Closes the left gear pocket (−80.5 to 72 aft) of a thrown four-wheeled robot and carries both left axles. Millimetres from the body's side face, midway between the axles; out, aft and up positive.

- Axles: ±60 aft, each in two 12 mm bushes with 18 × 1 flanges, seated 3.5 out (flange inward) and 23 out (flange outward). A 21 × 4 seal ends at 30.
- Idler pins, 4 mm, 5 long, start at −1.2 out: −39.6, 20.4 and 39.6 aft at axle height; −1.2 aft, 0.8 up.
- Body threads: M2.5 at −33, −9.6 and 26 aft, ±14.5 up; M3 at ±7 from each axle, ±14 up.
- Dowels, 2.5 mm: −42 aft, 14.5 up; 42 aft, −14.5 up.
- Gasket: 0.8 when squeezed.
- Beyond 18.5 out, the wheel leaves a 26 mm bore. From 35 mm off the axle, its tyre starts 8 out.

Landing load: 4.5 kN upward, 31 out, on either axle. In a landing on the side: 5.2 kN inward along either axle, onto the outer bush's flange. 300 a year.

The landing load on a long overhang decides this piece. I mill it from 7075-T6 plate and anodise it, so that plate and both axle pods are one.

Each pod is 24 mm across, with an 18 mm waist. At the waist's root, 8.5 mm out, 4.5 kN × 22.5 mm / 460 mm³ gives at most 220 MPa before the notch effect, against a yield near 500. The spine may yield sooner, from 2.1 kN by a cautious estimate, so drop tests must settle it. A landing on the side presses the waist's 141 mm² to 37 MPa, and bends the pod's root between waist and lands to 2.6 kN × 5.5 mm / 141 mm³ = 101 MPa.

The plate is 2.6 mm thick, but 1.6 mm in the recess over the gears, between the pods. An 8 mm high spine joins the pods and stands 3.1 mm proud of it. Without the spine, the pin holes, 5.6 mm deep, would break through: from boss face to the plate's outside is only 4.6 mm.

Lands 0.8 mm high beside the screws bear on the body, so the screws clamp metal and the gasket keeps its squeeze. The front dowel enters a 2.52 mm hole. The rear one enters a slot that points at the front one, which takes up error in their distance.

The model, in CadQuery:

```python
"""Left cover. Its z = 0 lies 0.8 mm out from the side face of the body (here the tub); x runs aft, y down and z out.
Names in _X are distances from the robot's middle plane, 37 mm inside that face; in (y, w), y is aft and w up."""

from math import acos, atan2, cos, degrees, dist, radians, sin, sqrt
import cadquery as cq


class Gear:
    def __init__(self, teeth, at):
        self.teeth, self.at = teeth, at


LEFT, RIGHT = SIDES = (-1, 1)
CORNER = 4.2  # inside corners of the cover's recess
PRESSED_D = 4.023  # the middle of 4 s6, for steel pins in H7 holes in aluminium
GAP = 0.8  # gaskets, squeezed
WHEELBASE = 120
AXLES = (-WHEELBASE / 2, WHEELBASE / 2)
TUB_X = 37
TUB_W = 17
DRIVE_MODULE = 0.8
MOTOR_TEETH = 22
AXLE_TEETH = 27
SMALL_TEETH = 24
LARGE_TEETH = 30
TRAIN_X = 30.8
TRAIN_FACE = 5
SIDE_ROOM_W = 10.8
MOTOR_W = -3.5


def polar(r, angle):
    return r * cos(radians(angle)), r * sin(radians(angle))


def centres(*teeth):
    return DRIVE_MODULE * sum(teeth) / 2


def gear_train(side):
    """One side's gears from front to rear. The large idler lies beside the other side's motor."""
    axles = [Gear(AXLE_TEETH, (y, 0)) for y in AXLES]
    front, rear = (Gear(SMALL_TEETH, (s * (AXLES[1] - centres(AXLE_TEETH, SMALL_TEETH)), 0)) for s in SIDES)
    middle = Gear(SMALL_TEETH, (rear.at[0] - centres(SMALL_TEETH, SMALL_TEETH), 0))
    near, far = (front, middle)[::-side]
    motor = Gear(MOTOR_TEETH, (near.at[0] - side * sqrt(centres(MOTOR_TEETH, SMALL_TEETH) ** 2 - MOTOR_W**2), MOTOR_W))
    a, b, c = centres(SMALL_TEETH, LARGE_TEETH), centres(MOTOR_TEETH, LARGE_TEETH), dist(far.at, motor.at)
    y, w = polar(a, degrees(acos((a**2 + c**2 - b**2) / (2 * a * c)) + atan2(MOTOR_W, abs(motor.at[0] - far.at[0]))))
    large = Gear(LARGE_TEETH, (far.at[0] + side * y, w))
    return [axles[0], front, *(motor, large)[::-side], middle, rear, axles[1]]


TRAIN = {s: gear_train(s) for s in SIDES}
IDLERS = {s: [g for g in TRAIN[s] if g.teeth in (SMALL_TEETH, LARGE_TEETH)] for s in SIDES}
MOTOR_Y = {s: g.at[0] for s in SIDES for g in TRAIN[s] if g.teeth == MOTOR_TEETH}
RIB_Y = round((MOTOR_Y[LEFT] + MOTOR_Y[RIGHT]) / 2, 1)
COVER_X, COVER_PLATE, COVER_NOSE_Y, COVER_BEVEL = TUB_X + GAP, 2.6, -86, 8
POD_ROOT_X, POD_ROOT, POD_CORNER, POD_X, POD_D, POD_CHAMFER = 43.5, 26, 6, 67, 24, 0.5
POD_WAIST_D, POD_WAIST_X, COVER_RECESS, COVER_RECESS_Y = 18, (45.5, 58.5), 1, 49
SPINE, BLEND = 8, 3.2
BUSH_D = 12
BUSH_CHAMFER = 1.2
BUSH_SEAT_X = (40.5, 60)
BUSH_SEAT_D = 18.5
SEAL = (15, 21, 4)
COVER_SCREW_W, COVER_LAND_R, POD_SCREW, DOWEL_D = 14.5, 3.4, (7, 14), 2.5
PLATE_SCREWS = [(y, s * COVER_SCREW_W) for y in (-33, RIB_Y, 26) for s in SIDES]
POD_SCREWS = [(y + t * POD_SCREW[0], s * POD_SCREW[1]) for y in AXLES for t in SIDES for s in SIDES]
DOWELS = [(s * 42, -s * COVER_SCREW_W) for s in SIDES]
DOWEL_FIT, DOWEL_SLOT = DOWEL_D + 0.02, 3.1  # a cover slips onto the front dowel by a hole, and onto the rear one by a slot
IDLER_BEARING = (5, 13, 4)
IDLER_BOSS_D = 7
IDLER_PIN_STEPS, IDLER_PIN_D = [(IDLER_BOSS_D, 0.8), (IDLER_BEARING[0] - 0.01, IDLER_BEARING[2]), (PRESSED_D, 5)], 4
IDLER_BOSS_X = TRAIN_X + TRAIN_FACE


def cylinders(spots, d, length, z=0):
    """Upright cylinders that rise from z."""
    return cq.Workplane("XY", origin=(0, 0, z)).pushPoints(spots).circle(d / 2).extrude(length)


def cover_outline(height):
    half = [(AXLES[1] + POD_ROOT / 2 + 3, TUB_W), (COVER_NOSE_Y + COVER_BEVEL, TUB_W), (COVER_NOSE_Y, TUB_W - COVER_BEVEL)]
    points = [*half, *[(y, -w) for y, w in half[::-1]]]
    return cq.Workplane("XY").polyline(points).close().extrude(height).edges("|Z").fillet(5)


def on_cover(side, spots):
    """Places (y, w) in a cover's own frame, whose z points out of its side."""
    return [(y, side * w) for y, w in spots]


def cover_spine(height):
    """The pods' roots, and the rib between them that takes the idlers' pins."""
    roots = cq.Workplane("XY").pushPoints(PODS).rect(POD_ROOT, 2 * TUB_W).extrude(height).edges("|Z").fillet(POD_CORNER)
    return (
        cq.Workplane("XY")
        .rect(WHEELBASE, SPINE)
        .extrude(height)
        .union(roots)
        .edges("|Z")
        .filter(lambda e: abs(abs(e.Center().y) - SPINE / 2) < 0.01)
        .fillet(BLEND)
    )


def cover_lands():
    """Beside each screw the cover bears on the tub, through a notch in the gasket."""
    slots = (
        cq.Workplane("XY")
        .rarray(WHEELBASE, 2 * COVER_SCREW_W, 2, 2)
        .slot2D(2 * POD_SCREW[0] + COVER_LAND_R + 2 * COVER_LAND_R, 2 * COVER_LAND_R)
        .extrude(-GAP)
    )
    return (
        cylinders(PLATE_SCREWS, 2 * COVER_LAND_R, GAP, -GAP)
        .union(slots)
        .cut(cq.Workplane("XY").rect(2 * WHEELBASE, 2 * COVER_SCREW_W).extrude(-GAP))
        .intersect(cover_outline(-GAP))
    )


def cover_recess():
    return (
        cq.Workplane("XY")
        .rect(2 * COVER_RECESS_Y, 2 * SIDE_ROOM_W)
        .extrude(COVER_RECESS)
        .edges("|Z")
        .fillet(CORNER)
    )


def dowel_slot(side):
    """Points at the front dowel, so that the rear one clocks the cover whatever their distance."""
    front, rear = (cq.Vector(*at, 0) for at in on_cover(side, DOWELS))
    plane = cq.Plane(origin=rear, xDir=rear - front, normal=(0, 0, 1))
    return cq.Workplane(plane).slot2D(DOWEL_SLOT, DOWEL_FIT).extrude(COVER_PLATE)


side = LEFT
PODS = [(y, 0) for y in AXLES]
idlers = on_cover(side, [g.at for g in IDLERS[side]])

waists = (
    cq.Workplane("XY", origin=(0, 0, POD_WAIST_X[0] - COVER_X))
    .pushPoints(PODS)
    .circle((POD_D + 1) / 2)
    .circle(POD_WAIST_D / 2)
    .extrude(POD_WAIST_X[1] - POD_WAIST_X[0])
)

part = (
    cover_outline(COVER_PLATE)
    .union(cover_spine(POD_ROOT_X - COVER_X))
    .union(cylinders(PODS, POD_D, POD_X - COVER_X))
    .cut(waists)
    .union(cover_lands())
    .cut(cover_recess())
    .union(cylinders(idlers, IDLER_BOSS_D, COVER_X + COVER_RECESS - IDLER_BOSS_X, IDLER_BOSS_X - COVER_X))
)

# bushes, inner flanges and seals
part = (
    part.cut(cylinders(PODS, BUSH_D, BUSH_SEAT_X[1] - COVER_X + 1))
    .cut(cylinders(PODS, BUSH_SEAT_D, BUSH_SEAT_X[0] - COVER_X))
    .cut(cylinders(PODS, SEAL[1], POD_X - BUSH_SEAT_X[1], BUSH_SEAT_X[1] - COVER_X))
)

# idler pins, screws, pod screws and dowels
part = (
    part.cut(cylinders(idlers, IDLER_PIN_D, IDLER_PIN_STEPS[-1][1] + 0.6, IDLER_BOSS_X - COVER_X))
    .cut(cylinders(on_cover(side, PLATE_SCREWS), 2.7, GAP + COVER_PLATE, -GAP))
    .cut(cylinders(on_cover(side, POD_SCREWS), 3.2, POD_ROOT_X - TUB_X, -GAP))
    .cut(cylinders(on_cover(side, DOWELS[:1]), DOWEL_FIT, GAP + COVER_PLATE + 1, -GAP))
    .cut(dowel_slot(side))
)

# rims of the pods, then mouths of the bushes' bores
part = part.faces(">Z").edges().chamfer(POD_CHAMFER)
result = (
    part.edges("%CIRCLE")
    .filter(lambda e: abs(2 * e.radius() - BUSH_D) < 0.01 and abs(e.Center().y) < 0.01)
    .chamfer(BUSH_CHAMFER)
)
```
